- Job: drives a turntable at 3 rpm from a gearmotor shaft at 12 rpm.
- Datum: the lower face of the turntable's gear.
- Gear: module 2, 72 teeth, 20 degree pressure angle, 12 mm wide, on an axis 90 mm from the motor's.
- Motor shaft: 10 mm across, from a shoulder 7 mm below the datum to its end 12.5 mm above. It has a key 3 mm wide, whose top is 6.2 mm from the axis.
- An M4 screw with a 12 mm washer goes into the shaft's end.
- Room: a bearing's underside 14 mm above the datum, whose rim comes to 7.5 mm from the shaft's axis; a bracket 8 mm below the datum.
- Torque on this shaft: 5 N·m, peak 8.75.
- Greased once, under a cover. 50 a year.

Four to one against 72 teeth makes 18 teeth, which also gives the 90 mm centre distance at module 2. With 20 degree teeth, 18 is just enough to avoid undercutting. They are hobbed in C45 and thinned by 0.12 mm for backlash.

At peak, the tooth force is 8.75 / 0.018 = 486 N. Over the 12 mm of contact that is about 65 MPa at the tooth root, so the steel needs no hardening for strength.

The teeth are 14 mm wide and overlap the gear by 1 mm on each side, so small height errors cost no contact. Below them a 22 mm boss, 6 mm long, rests on the shaft's shoulder and lengthens the grip on the shaft. The top ends 0.5 mm above the shaft's end, so the washer clamps the pinion and not the shaft. That leaves 1 mm of air both above and below.

The model, in FreeCAD:

```python
"""Turn pinion. Its z = 0 is the lower face of its teeth, 1 mm below the datum."""

import FreeCAD as App
import Part
from FreeCAD import Vector
from math import acos, cos, pi, radians, sin, tan

SIDES = (-1, 1)
turn_m = 2
pinion_teeth = 18
turn_play = 0.12


def teeth(module, count, backlash):
    """An involute gear of 20 degrees, with a tooth on +x."""
    pitch = module * count / 2
    base, root, tip = pitch * cos(radians(20)), pitch - 1.25 * module, pitch + module
    unwound = lambda r: tan(acos(base / r)) - acos(base / r)
    half = lambda r: (pi * module / 2 - backlash) / (2 * pitch) + unwound(pitch) - unwound(max(r, base))
    spot = lambda r, a: Vector(r * cos(a), r * sin(a), 0)
    start, step, edges = max(root + 0.4 * module, base), 2 * pi / count, []
    radii = [start + (tip - start) * k / 4 for k in range(5)]
    knee = root + 0.32 * module
    foot = half(knee) + 0.18 * module / root
    for a in (k * step for k in range(count)):
        flanks = []
        for s in SIDES:
            flank = Part.makePolygon([spot(root, a + s * foot), spot(knee, a + s * half(knee)), spot(start, a + s * half(start))]).Edges
            curve = Part.BSplineCurve()
            curve.interpolate([spot(r, a + s * half(r)) for r in radii])
            flanks.append(flank + [curve.toShape()])
        edges += flanks[0]
        edges.append(Part.Arc(spot(tip, a - half(tip)), spot(tip, a), spot(tip, a + half(tip))).toShape())
        edges += flanks[1][::-1]
        edges.append(Part.Arc(spot(root, a + foot), spot(root, a + step / 2), spot(root, a + step - foot)).toShape())
    return Part.Face(Part.Wire(edges))


p = teeth(turn_m, pinion_teeth, turn_play).extrude(Vector(0, 0, 14))
p = p.fuse(Part.makeCylinder(22 / 2, 6, Vector(0, 0, -6))).removeSplitter()
p = p.cut(Part.makeCylinder(5, 20, Vector(0, 0, -6)))
p = p.cut(Part.makeCone(5.4, 5, 0.4, Vector(0, 0, -6)))
p = p.cut(Part.makeBox(6.4, 3, 20, Vector(0, -1.5, -6)))

result = p.removeSplitter()
Part.show(result)
```
